Phase current and earth enter a 60 mm servo motor through four identical contacts, 4 mm apart, moulded into a plastic band. A phase contact carries 2.8 A continuously and 8.5 A at peak, at up to 140 °C, and 200,000 are used a year.

Positions are from the motor's axis and the band's front face. The socket's floor is 26.8 mm from the axis, its mouth 30 mm, and the plug's row is centred 5.2 mm behind the face. Inside, the plastic shelf that must enclose the conductor spans 5 to 7.6 mm. The contact has to come out through a circuit board's 1.1 mm hole, 18.7 mm from the axis, and end 9.7 mm behind the face, ready for solder.

A flat contact can be blanked in one stroke with no bend, so I stamp it from 0.5 mm C260 strip and tin it for the plug and the solder.

The blade is 1.2 mm wide, stands 2.7 mm above the socket's floor and ends 0.5 mm below the mouth. Run straight down, it would lie at 4.6 to 5.8 mm and break out of the shelf's front. A crank in the blank therefore shifts the leg 1.2 mm to the rear, to 5.8 to 7.0 mm, which leaves at least 0.6 mm of plastic on both faces. The crank also keeps the plug from pushing the contact through.

The tail turns rearward and narrows to 0.8 mm; its diagonal of 0.94 mm passes the 1.1 mm hole. The whole path is about 15 mm long, near 2 mΩ, so it gives off only 2.8² × 0.002 = 16 mW. Corners are rounded to 0.3 mm.

The model, in CadQuery:

```python
"""Power contact. A flat blade, its leg cranked into the shelf: y points up from the motor's axis to the socket's mouth, x to the rear.

The origin lies 18.7 mm above the axis and 5.2 mm behind the band's front face.
"""

import cadquery as cq

SQUARE = 60
FLANGE_L = 10.5
FRAME_L = 50.5
FRAME_Z = -FLANGE_L
BAND_Z = FRAME_Z - FRAME_L
SHELF_AT = 5
SHELF_T = 2.6
POWER_AT = 5.2  # behind the band's front face
POWER_DEPTH = 3.2
BLADE_T, BLADE_W, BLADE_TOP = 0.5, 1.2, 29.5
TAIL_W = 0.8
TAIL_Y = 18.7
RING_T = 1.6
RING_Z = BAND_Z - SHELF_AT - SHELF_T
LEAD_TRIM = 0.5  # the most that a lead or its solder stands out of the board
LEAD_END_Z = RING_Z - RING_T - LEAD_TRIM

tail = BAND_Z - POWER_AT - LEAD_END_Z
half, low, high, floor = BLADE_W / 2, -TAIL_W / 2, BLADE_TOP - TAIL_Y, SQUARE / 2 - POWER_DEPTH - TAIL_Y
contact = (
    cq.Workplane("XY")
    .polyline([(half, low), (tail, low), (tail, -low), (3 * half, -low), (3 * half, floor - BLADE_W), (half, floor),
               (half, high), (-half, high), (-half, floor), (half, floor - BLADE_W)])
    .close()
    .extrude(BLADE_T)
    .edges("|Z")
    .fillet(0.3)
)

result = contact
```
